The motor of a small vacuum pump must be held without passing its 92 Hz vibration to the housing of a classroom tool. It is 24.4 mm in diameter and 30.8 long, and its front end meets a pump head 27 mm across. A saddle and a strap, both of 13.6 mm inside radius, close round it between 13.5 and 26.5 mm behind the head. Something soft has to fill the gap. The pump's lugs already fix its place and take its torque, so only the weight of the motor, 45 g, rests here. The motor's back carries terminals that must stay free. The motor case gets warm. One goes in each tool, 1,500 a year, and it is renewed with the pump.

A soft layer that is renewed with each pump should cost next to nothing, so it is a length of extruded EPDM foam tube, sawn off. It needs no mould, and EPDM stands the warmth of the motor.

The gap between motor and saddle is 13.6 - 12.2 = 1.4 mm. A 2 mm wall is squeezed by 30 % there, enough to hold the motor without rattle while the foam stays soft.

The bore is 24 mm, 0.4 less than the motor, so the sleeve grips by itself during assembly. It is pushed on until it butts on the pump's head, which sets its place without measuring. At 27 mm long it reaches just past the last support, at 26.5 mm, and leaves 3.8 mm of the motor's back end bare for the terminals.

The model, in build123d:

```python
"""Pump sleeve. Z runs along the motor; the origin lies at the middle of the sleeve's length, 13.5 mm from the pump's head."""

from build123d import *

SLEEVE_BORE, SLEEVE_T, SLEEVE_LONG = 24, 2, 27  # it butts on the pump's head; the saddle squeezes the foam by 30 %

with BuildPart() as sleeve:
    Cylinder(SLEEVE_BORE / 2 + SLEEVE_T, SLEEVE_LONG)
    Cylinder(SLEEVE_BORE / 2, SLEEVE_LONG, mode=Mode.SUBTRACT)

result = sleeve.part
```
